The can of a robot's spring balancer is a honed steel tube, 188 outside and 174 inside. Its lower end needs a mouth that a removable lid can be fixed to.

Requirements:
- Joined for good to the tube's end; tube steel S355.
- Lid: 204 across, with a 173.92 spigot, 4 long, that the mouth must centre.
- Springs push the lid off with 4.4 kN at rest and 12.6 kN at full stroke, on every working cycle.
- When the can is opened, the lid travels 185 mm before the springs are slack. Fitters must be able to let it down and draw it up under control, with ordinary tools.
- The outside should not exceed the lid's.
- Quantity: 200 a year.

The tube's wall is 7 mm and can't hold an 8 mm thread, so the threads need a thicker ring. It is turned from S355, which welds to the tube without preheating.

Outside it is 204, level with the lid, and inside 174 like the tube. The wall of 15 leaves 3 mm inside and 4 outside an M8 thread on a 188 circle. A socket of 188.6, 8 deep, slips over the tube and lines it up for welding.

Twelve M8 threads share 12.6 kN, about 1 kN each. They also serve as the puller: long studs in every third hole let the lid down with nuts, at 4.4 / 4 = 1.1 kN each, while screws in the other eight take over near the end. The ring is 34 high, so the drilled holes, 20 deep, end 6 mm short of the tube's socket.

The part in FreeCAD (millimetres):

```python
"""Can ring. Z points up the can, and z = 0 is the balancer's upper pivot, 730 above the tube's lower end; the lid comes from below."""

import math
import FreeCAD as App
import Part
from FreeCAD import Vector

LEAD_IN = 1
HEADROOM = 12                    # a milled face is cleared so far above itself
PITCH = {3: 0.5, 4: 0.7, 5: 0.8, 6: 1, 8: 1.25, 10: 1.5, 12: 1.75, 16: 2, 20: 2.5, 24: 3}
TAP_DRILL = {3: 2.5, 4: 3.3, 5: 4.2, 6: 5, 8: 6.8, 10: 8.5, 12: 10.2, 16: 14, 20: 17.5, 24: 21}


def polar(radius, angle):
    return (radius * math.cos(math.radians(angle)), radius * math.sin(math.radians(angle)))


def bolt_circle(diameter, count, start=0):
    return [polar(diameter / 2, start + 360 * k / count) for k in range(count)]


def tapped(z, spots, size, grip):
    """Blind threads for screws that go in by grip, upwards from a face at z."""
    depth = math.ceil(grip + 2 * PITCH[size])
    drilled = depth + math.ceil(2 * PITCH[size])
    cutters = []
    for x, y in spots:
        thread = Part.makeCylinder(size / 2, HEADROOM + depth, Vector(x, y, z - HEADROOM))
        drill = Part.makeCylinder(TAP_DRILL[size] / 2, drilled, Vector(x, y, z))
        cutters.append(thread.fuse(drill))
    return cutters


def revolved(points):
    """A solid of revolution about Z from (radius, z) points."""
    outline = Part.makePolygon([Vector(r, 0, z) for r, z in points + points[:1]])
    return Part.Face(outline).revolve(Vector(0, 0, 0), Vector(0, 0, 1), 360)


CAN_D, CAN_WALL, CAN_RING_D = 188, 7, 204
CAN_BORE = CAN_D - 2 * CAN_WALL                               # cylinder tube, honed H8 as sold
RING_TOP = -722
CAN_LOW = -730
RING_LOW = -756
CAN_BOLTS = bolt_circle(CAN_D, 12, 15)

outside, bore, socket = CAN_RING_D / 2, CAN_BORE / 2, (CAN_D + 0.6) / 2
CAN_RING = revolved([
    (outside - LEAD_IN, RING_LOW),
    (outside, RING_LOW + LEAD_IN),
    (outside, RING_TOP - LEAD_IN),
    (outside - LEAD_IN, RING_TOP),
    (socket + LEAD_IN, RING_TOP),
    (socket, RING_TOP - LEAD_IN),
    (socket, CAN_LOW),
    (bore + LEAD_IN, CAN_LOW),
    (bore, CAN_LOW - LEAD_IN),
    (bore, RING_LOW + LEAD_IN),
    (bore + LEAD_IN, RING_LOW),
])
CAN_RING_HOLES = tapped(RING_LOW, CAN_BOLTS, 8, 14)           # cap screws

result = CAN_RING.cut(CAN_RING_HOLES)
Part.show(result)
```
